Needed: the rear bearing support of a hollow robot motor, which also carries the brake and an encoder support. Zero is the housing's rear face; plus is rearward.

- **Housing:** bore 83 H6 before the face and 108 behind it; four M4 threads on a 95 circle at 45°, 135°, 225° and 315°.
- **Motor:** the winding, 61 to 81 across, ends at −2.5; the rotor, 57 across, at −7.5.
- **Bearing:** 42 outside, −6.5 to 0.5. A wave spring behind it needs 1 mm of room and pushes rearward with 160 N; the bearing must slide.
- **Brake:** 70 across, seated at 3; three M3 on a 62 circle at 0°, 120° and 240°; 2 N·m.
- **Encoder support:** 86.96 across, seated at 3; M3 on a 78 circle at 24°, 120°, 200° and 280°.

Motor leads and a harness pass at 0°, in a strip 24 wide, outside the brake. 1,200 a year.

The bearing must line up with the housing's bore, so I turn its seat and the 83 pilot in one piece of 6061-T6. The loads are small; room and alignment decide the shape.

The hub is 48 across, with 3 mm of wall round the bearing, and fits inside the winding. It starts 1 mm behind the rotor. The bearing's bore is 42.01, so the outer ring can slide under the spring. A 1.5 mm lip behind the spring takes its 160 N.

The flange is 103 across and 4 thick, clear of the housing's wall. A recess 87 across and 1 deep centres the encoder support, and the brake stands on its floor. There the plate is 4.5 mm thick, so its M3 threads are tapped right through and need no bosses. It ends 1 mm from the winding.

At 0° a milled notch, 24 wide, runs from 35.5 mm radius out through the rim. Leads and harness pass there beside the brake.

The part in CadQuery (millimetres):

```python
"""Large rear plate. z runs rearward, and the housing's rear face lies at z = 12."""

import math
import cadquery as cq

EDGE = 0.3  # chamfer on small shafts and thin rings
CLEARANCE = {2: 2.4, 2.5: 2.9, 3: 3.4, 4: 4.5, 5: 5.5, 6: 6.6, 8: 9}
d, r = 4, 58
# Frameless motor, its plates, bearings (6806)
stator, rear_z, rear, rear_r, rear_circle = 42.5, 12, 4, 51.5, 47.5
bearing = (15, 21, 7)
# Brake, encoders, their carrier
brake, brake_circle, brake_d = 35, 31, 3
carrier, leg_circle = 43.5, 39
notch = 24
SPRING_ROOM = 1  # 0.85 to 1.4 at the limits of housing, plates, shaft and bearings
BEARING_SLIDE = 0.005
REAR_PILOT, REAR_RECESS, NOTCH_CORNER = 1.5, 1, 3.5
REAR_ANGLES = (45, 135, 225, 315)
BRAKE_ANGLES = (0, 120, 240)
LEG_ANGLES = (24, 120, 200, 280)

# levels along the axis
rear_top = rear_z + rear
brake_z = rear_top - REAR_RECESS
spring_z = brake_z - 1.5 - SPRING_ROOM
cup = brake + 0.5


def polar(r, angle):
    return r * math.cos(math.radians(angle)), r * math.sin(math.radians(angle))


def on_circle(r, angles):
    return [polar(r, angle) for angle in angles]


pilot, hub, lip, bore = stator - 1, bearing[1] + 3, bearing[1] - 2.5, bearing[1] + BEARING_SLIDE
pilot_z, hub_z, lip_z = rear_z - REAR_PILOT, spring_z - bearing[2], spring_z + SPRING_ROOM
rear_plate_outline = [
    (bore + EDGE, hub_z), (hub - EDGE, hub_z), (hub, hub_z + EDGE),
    (hub, pilot_z), (pilot - EDGE, pilot_z), (pilot, pilot_z + EDGE),
    (pilot, rear_z), (rear_r - EDGE, rear_z), (rear_r, rear_z + EDGE),
    (rear_r, rear_top - EDGE), (rear_r - EDGE, rear_top),
    (carrier + EDGE, rear_top), (carrier, rear_top - EDGE),
    (carrier, brake_z), (lip, brake_z), (lip, lip_z), (bore, lip_z), (bore, hub_z + EDGE),
]

part = cq.Workplane("XZ").polyline(rear_plate_outline).close().revolve(360, (0, 0, 0), (0, 1, 0))

# Way for the motor leads and the harness
way = (
    cq.Workplane("XY", origin=(cup + r / 2, 0, rear_top))
    .rect(r, notch)
    .extrude(-rear - REAR_PILOT)
    .edges("|Z")
    .fillet(NOTCH_CORNER)
)

result = (
    part.cut(way)
    .copyWorkplane(cq.Workplane("XY", origin=(0, 0, rear_top)))
    .pushPoints(on_circle(rear_circle, REAR_ANGLES))
    .hole(CLEARANCE[d])
    .pushPoints(on_circle(leg_circle, LEG_ANGLES))
    .hole(3)
    .pushPoints(on_circle(brake_circle, BRAKE_ANGLES))
    .hole(brake_d)
)
```
